Two parallel box beams of a robot track stand 650 mm apart between their inner faces, and this piece ties them together at five places in each 4 m section. The bed's supports stand 115 mm outside the rails, so 5.4 kN on each rail tries to roll the beams inward with 620 N m. Its top must lie 96 mm above the beams' underside, where it carries a 2 mm floor pan and a 3 mm cable trough. The trough is held by countersunk M4 × 12 screws in two rows, 188 mm apart, centred 80 mm left of the track's middle. At the middle of a section two trough lengths meet over it, and each needs its own screws 20 mm from the joint. The section is welded and then stress relieved at 600 °C. Yearly need: 600.

Stiffness against the beams' roll matters here, not strength. A tube 100 wide, 80 high and 8 thick has a section modulus of about 57,000 mm³, so 620 N m gives only 11 MPa, even on one tube. It is S235, sawn to the 650 mm gap and welded between the beams at its sides and underneath. The top edge gets no weld, because the floor pan lies on it right up to the left beam's wall. With its top at 96 mm, the 80 mm height leaves 16 mm to the beams' underside, which is room for the weld below.

The M4 screws pass 5 mm of sheet and enter 7 mm into the 8 mm wall, so the threads are cut straight into the tube. Four holes, 188 × 40 mm apart, put one pair on each side of a trough joint, and the same part then serves all five places. They are drilled and tapped after welding. A 6 mm hole underneath vents the tube, which would otherwise be all but sealed by its end welds when it goes into the furnace.

The model, in CadQuery:

```python
"""Cross member. The hole underneath vents the tube while it is welded and stress relieved.

X runs across the track from its middle; z = 0 is the tube's mid-height, 56 mm above the beams' underside.
"""

import cadquery as cq

WIDTH = 950
BEAM, WALL, TUBE_R = 150, 8, 12  # hot-finished tube
SPAN = WIDTH - 2 * BEAM
CROSS_W, CROSS_H, VENT_D = 100, 80, 6
TROUGH_X = -80
TROUGH_SCREW_X = 94
TROUGH_SCREW_Y = 20


def rounded_bar(w, h, r):
    return cq.Workplane("XY").box(SPAN, w, h).edges("|X").fillet(r)


member = rounded_bar(CROSS_W, CROSS_H, TUBE_R).cut(
    rounded_bar(CROSS_W - 2 * WALL, CROSS_H - 2 * WALL, TUBE_R - WALL)
)
member = (
    member.copyWorkplane(cq.Workplane("XY", origin=(TROUGH_X, 0, CROSS_H / 2)))
    .rarray(2 * TROUGH_SCREW_X, 2 * TROUGH_SCREW_Y, 2, 2)
    .hole(4, 2 * WALL)
)
vent = cq.Workplane("XY", origin=(0, 0, -CROSS_H / 2)).circle(VENT_D / 2).extrude(CROSS_H / 2)
member = member.cut(vent)

result = member
```
